- The right-hand runner on which a 550 kg helicopter lands, on grass, gravel and stumps.
- Datum: the front leg's socket on the runner's axis.
- Both leg sockets have saddles for a 44.45 mm round. The rear one is 987 mm aft. Each is held by an M6 bolt across the runner, which rises outward at 32° from level.
- A lug for a ground-handling wheel sits 686 mm aft of the datum, with a level M6 bolt across.
- A domed rubber plug, made for 44.45 × 2.5 mm tube, is pressed into each end.
- Rest load: 2.7 kN on this runner, possibly on one stone midway between the legs. Landings reach 3 g, spread along it.
- It must slide forward over tussocks without digging in, and not catch when pushed back.
- Wet ground and grit; 12 a year.

The stone midway is the case that sizes the wall. It bends the tube with 2,700 × 987 / 4 = 666 N m. At 44.45 × 2.5 mm that gives 203 MPa, against about 240 MPa for 6061-T6. Steel would be stronger but nearly three times as heavy.

Sockets and lug all need a straight seat, so the middle 1,585 mm is straight. Ahead of it the toe turns up 28° and ends about 80 mm higher, which carries it over tussocks. The heel turns up 14°, enough for pushing back. Both bends have a 180 mm radius, so one bending tool makes them.

The tube is bent in the solution-treated T4 temper and then aged to T6. Annealed tube won't do, as ageing alone doesn't harden it. The three cross holes, 6.2 mm, are drilled last, when the bends can no longer move them.

The part in build123d (millimetres):

```python
"""Right skid. The origin lies on the runner's axis, 11.5 mm aft of the front leg's socket; y points aft, z up and -x outward."""

import math
from build123d import *

SKID_D, SKID_WALL, SKID_BEND, SKID_X, TOE_IN = 44.45, 2.5, 180, 748, 2
TOE_Y, TOE_ANGLE, TOE_RUN, HEEL_Y, HEEL_ANGLE, HEEL_RUN = -1020, 28, 125, 565, 14, 85
LEG_ANGLE = 58
FRONT_GEAR = (-535, 548)
REAR_GEAR = (450, 500)
WHEEL_LUG_Y = 140
X, Y, Z = Vector(1, 0, 0), Vector(0, 1, 0), Vector(0, 0, 1)


def sin(degrees):
    return math.sin(math.radians(degrees))


def cos(degrees):
    return math.cos(math.radians(degrees))


def tan(degrees):
    return math.tan(math.radians(degrees))


def at(point, way=Z, across=None):
    """A place whose z points along way, and whose x along across."""
    way = Vector(way).normalized()
    across = Vector(across) if across is not None else (Y if abs(way.X) > 0.9 else X)
    return Plane(Vector(point), x_dir=across - way * across.dot(way), z_dir=way).location


def drill(places, d, depth, above=3):
    """Holes that go down from each place."""
    if places:
        add([Solid.make_cylinder(d / 2, depth + above, Plane(p).offset(-depth)) for p in (q.location if isinstance(q, Plane) else q for q in places)], mode=Mode.SUBTRACT)


def bent(start, heading, toward, moves, d, wall=0):
    """Rod or tube along straights (a length) and bends (angle, radius), all in one plane."""
    p, h, t, edges = Vector(start), Vector(heading), Vector(toward), []
    for move in moves:
        if isinstance(move, tuple):
            spot = lambda a: p + h * (move[1] * sin(a)) + t * (move[1] * (1 - cos(a)))
            edges.append(Edge.make_three_point_arc(p, spot(move[0] / 2), spot(move[0])))
            p, h, t = spot(move[0]), h * cos(move[0]) + t * sin(move[0]), t * cos(move[0]) - h * sin(move[0])
        else:
            edges.append(Edge.make_line(p, p + h * move))
            p = p + h * move
    end = Plane(Vector(start), x_dir=Vector(toward), z_dir=Vector(heading))
    add(Solid.sweep(Face(Wire.make_circle(d / 2, end), [Wire.make_circle(d / 2 - wall, end)] if wall else []), Wire(edges)))
    return at(p, h)


RAKE = math.degrees(math.asin(tan(TOE_IN) / tan(LEG_ANGLE)))  # the cross tubes lean so far that the legs stand square to the skids


def gear_foot(gear, side=1):
    """Where a leg meets the skid's axis: z along the leg, y along the skid."""
    y = gear[0] - (gear[1] - SKID_D / 2) * tan(RAKE)
    leg = Vector(-side * cos(LEG_ANGLE), sin(LEG_ANGLE) * sin(RAKE), sin(LEG_ANGLE) * cos(RAKE))
    return at((side * (SKID_X + (y - FRONT_GEAR[0]) * tan(TOE_IN)), y, SKID_D / 2), leg, Vector(side * sin(TOE_IN), cos(TOE_IN), 0).cross(leg) * side)


def skid_place(side):
    return Pos(side * SKID_X, FRONT_GEAR[0], SKID_D / 2) * Rot(0, 0, -side * TOE_IN)


def skid_path():
    heading = Vector(0, cos(TOE_ANGLE), -sin(TOE_ANGLE))
    start = Vector(0, TOE_Y - FRONT_GEAR[0] - SKID_BEND * sin(TOE_ANGLE), SKID_BEND * (1 - cos(TOE_ANGLE))) - heading * TOE_RUN
    return start, heading, Vector(0, sin(TOE_ANGLE), cos(TOE_ANGLE)), [TOE_RUN, (TOE_ANGLE, SKID_BEND), HEEL_Y - TOE_Y, (HEEL_ANGLE, SKID_BEND), HEEL_RUN]


def skid_fittings(side):
    """Both sockets, and the lug for a ground wheel."""
    return [gear_foot(FRONT_GEAR, side), gear_foot(REAR_GEAR, side), skid_place(side) * Pos(0, WHEEL_LUG_Y - FRONT_GEAR[0])]


side = -1

with BuildPart() as tube:
    bent(*skid_path(), SKID_D, SKID_WALL)
    drill([skid_place(side).inverse() * place * at((25, 0, 0), X) for place in skid_fittings(side)], 6.2, 50)

result = tube.part
```
